- Hinge pin for a drone's folding arm. The arm is swung by hand at every transport.
- A fork has two cheeks, each 5 mm thick, with outer faces 46.4 mm apart and 8 mm reamed holes in line.
- Between them, the arm's lugs turn on two plastic bushes, 8 mm bore and 10 mm long, centred 13 mm above and below the middle.
- At full thrust the rotor, 526 mm out, lifts with 69 N and tips the arm with 36 N m. The pin takes this as a couple.
- The cheeks must not be pinched, or the arm won't swing.
- It must come out with ordinary spanners.
- Wet with pesticide and wash water.
- 1,200 a year.

The cheeks' centres are 41.4 mm apart, so 36 N m puts about 880 N on each. From cheek to bush is 7.7 mm, which bends the pin with 6.8 N m: about 136 MPa in an 8 mm round. Stainless 303 carries that, doesn't rust and turns well.

I make it from 13 mm hexagon bar, so the head needs no milling and stays as a 3.5 mm hexagon for a spanner. One plain journal, 7.96 mm thick, runs through both cheeks and both bushes.

The journal is 46.6 mm long, 0.2 mm more than the fork is wide. The nut and its washer tighten against the journal's shoulder and not on the cheek, so however hard it is done up the hinge stays free. The M6 end is 10 mm long, enough for washer and locking nut, with a relief at the shoulder. It lies outside the fork and takes none of the bending.

CAD program (FreeCAD, mm):

```python
"""Pivot pin."""

import math
import FreeCAD as App
import Part
from FreeCAD import Vector

fork_half = 18.2
cheek = 5
pivot_d = 8
pivot_shoulder, pivot_head, pivot_af, pivot_thread = -fork_half - cheek - 0.2, (fork_half + cheek, fork_half + cheek + 3.5), 13, 10


def half_section(points):
    """A face through (radius, z), to revolve about Z."""
    corners = [Vector(r, 0, z) for r, z in points]
    return Part.Face(Part.makePolygon(corners + corners[:1]))


def pivot_pin_profile():
    """One journal through both cheeks and both lugs, 0.04 free; the nut seats on its shoulder, and the thread carries no load."""
    r, tip = pivot_d / 2 - 0.02, pivot_shoulder - pivot_thread
    return [(2.4, tip), (3, tip + 0.6), (3, pivot_shoulder - 1.5), (2.3, pivot_shoulder - 1.5), (2.3, pivot_shoulder), (r - 0.3, pivot_shoulder), (r, pivot_shoulder + 0.3), (r, pivot_head[0])]


def make_pivot_pin():
    corner_r = pivot_af / 2 / math.cos(math.pi / 6)
    corners = [Vector(corner_r * math.cos(k * math.pi / 3), corner_r * math.sin(k * math.pi / 3), pivot_head[0]) for k in range(6)]
    head = Part.Face(Part.makePolygon(corners + corners[:1])).extrude(Vector(0, 0, pivot_head[1] - pivot_head[0]))
    section = half_section([(0, pivot_shoulder - pivot_thread), *pivot_pin_profile(), (0, pivot_head[0])])
    shank = section.revolve(Vector(0, 0, 0), Vector(0, 0, 1), 360)
    return head.fuse(shank).removeSplitter()


result = make_pivot_pin()
Part.show(result)
```
